At the tail of a robot's side beam we need a carrier for the emergency stop button and a gas sensor. The beam is a steel channel with a flat top flange 36 wide and 3 thick, whose outer corner is rounded to 6.

Datum: the beam's rear end and outer face.
- Two M6 fixings in the flange: 12 and 34 ahead, 20 in.
- Stop button, M22 × 1.5: 12 behind, 47 out. A fist may strike it down with 250 N.
- Gas sensor, M12 × 1: 46 ahead, 48 in.
- Clip for the button's lead, M5: 25 behind, 46 in.
- A 12 mm nozzle stem rises through the flange 58 ahead, 15.5 in.
- A beacon 46 across stands 118 ahead, 13 in.
- The monitor sweeps a radius of 228 about an upright axis 82 behind, 298 in.

Outdoors, sprayed and hot. 60 a year.

The button must stand out over the track, where a hand finds it and the monitor cannot reach. A plate lying on the flange is the simplest arm. It is 3 mm stainless 304, laser-cut and bent, and needs no paint that the spray could lift.

It measures 154 across and 124 long. Its inner rear corner passes the monitor's sweep by 7 mm, and its front edge clears the beacon. The outer edge is bent down 22 mm, which stiffens it and turns the edge away from hands. The rear edge, 38 mm behind the button, stays flat, and a hand from the tail can strike it: sharp and with square corners, it would cut. So the plate's four corners are rounded to 5 mm, and the blank is tumbled before it is bent, which breaks its cut edges by 0.3 mm.

A blow of 250 N acts 53 mm outside the flange's flat: 13 N·m. Counting only the 74 mm that lie on the beam, 13,250 / (74 × 3² / 6) = 119 MPa, below the roughly 200 at which 304 yields.

Button, sensor and clip screw into tapped holes, so their places need no loose nuts. The nozzle's stem passes through a 15 mm hole with room all round.

The model, in build123d:

```python
"""Sensor shelf. Lies on the end of the right beam, and holds the stop button out over the track.

x runs toward the tail, y out from the robot's middle, and z up from the ground.
The brief's datum, the beam's rear end and outer face, lies at x = 918 and y = 298; the flange's top is at z = 714.
"""

from build123d import *

DOWN = (Align.CENTER, Align.CENTER, Align.MAX)
CLEAR = {3: 3.4, 4: 4.5, 5: 5.5, 6: 6.6, 8: 9, 10: 11, 12: 13.5, 16: 18}  # ISO 273 medium, but for M16, which has 17.5 there
BEAM_Y = 298
BEAM_T = 3
BEAM_Z = 654
BEAM_H = 120
BEAM_TOP, BEAM_INSIDE = BEAM_Z + BEAM_H / 2, BEAM_Y - BEAM_T
SPRAY_W = 25
SPRAY_Y = BEAM_INSIDE - SPRAY_W / 2
DECK_SPRAYS = {-40: -60, 860: -135}
DECK_SPRAY_HOLE = 13
TAIL_FROM, TAIL_TO, TAIL_IN, TAIL_T, TAIL_DROP = 844, 968, 232, 3, 44
TAIL_TOP = BEAM_TOP + TAIL_T
TAIL_SCREWS = (884, 906)
TAIL_SCREW_Y = 278
TAIL_OUT = 386
TAIL_CORNER = 5  # for hands that reach for the stop button; the tumbler breaks the cut edges by 0.3, which is not drawn
SENSOR_AT = (872, 250)
STOP_AT = (930, 345)  # on the right tail shelf, open from above and outside the sweep of the monitor
STOP_CLIP_AT = (943, 252)  # holds the button's lead close under the shelf


def outline(points):
    """A polygon. A third number rounds that corner."""
    area = sum(a[0] * b[1] - a[1] * b[0] for a, b in zip(points, points[1:] + points[:1]))
    with BuildSketch() as sketch:
        Polygon(*[p[:2] for p in (points if area > 0 else points[::-1])], align=None)
        for x, y, radius in (p for p in points if len(p) == 3):
            fillet(sketch.vertices().sort_by_distance((x, y, 0))[0], radius)
    return sketch.sketch


def folded(line, thickness, radius):
    """The section of a bent sheet that lies to the left of a line."""
    ways = [(Vector(*b) - Vector(*a)).normalized() for a, b in zip(line, line[1:])]
    near, far = [], []
    for point, a, b in zip(line, ways[:1] + ways, ways + ways[-1:]):
        other = Vector(*point) + Vector(-a.Y - b.Y, a.X + b.X) * (thickness / (1 + a.dot(b)))
        bend = a.cross(b).Z
        near.append((*point, radius + thickness * (bend > 0)) if bend else point)
        far.append((other.X, other.Y, radius + thickness * (bend < 0)) if bend else (other.X, other.Y))
    return outline(near + far[::-1])


def on(plane, points):
    """Places on a plane; a number stands for the level plane at that height."""
    plane = plane if isinstance(plane, Plane) else Plane.XY.offset(plane)
    return [plane.location * Pos(*p) for p in points]


def drill(places, diameter, depth):
    with Locations(*places):
        Cylinder(diameter / 2, depth, align=DOWN, mode=Mode.SUBTRACT)


DECK_SPRAY_HOLES = [(x, SPRAY_Y) for x in DECK_SPRAYS]
SENSOR_SHELF_HOLES = [(x, TAIL_SCREW_Y) for x in TAIL_SCREWS]

with BuildPart() as plate:
    extrude(Plane.YZ.offset(TAIL_FROM) * folded([(TAIL_OUT, TAIL_TOP - TAIL_DROP / 2), (TAIL_OUT, TAIL_TOP), (TAIL_IN, TAIL_TOP)], TAIL_T, TAIL_T + 1), TAIL_TO - TAIL_FROM)
    fillet(plate.edges().filter_by(lambda e: e.length < TAIL_T + 1), TAIL_CORNER)  # the four edges as long as the sheet is thick
    drill(on(TAIL_TOP, SENSOR_SHELF_HOLES), CLEAR[6], TAIL_T)
    drill(on(TAIL_TOP, [SENSOR_AT]), 12, TAIL_T)  # M12 x 1
    drill(on(TAIL_TOP, [STOP_AT]), 22, TAIL_T)  # M22 x 1.5
    drill(on(TAIL_TOP, [STOP_CLIP_AT]), 5, TAIL_T)
    drill(on(TAIL_TOP, DECK_SPRAY_HOLES[1:]), DECK_SPRAY_HOLE + 2, TAIL_T)

result = plate.part
```
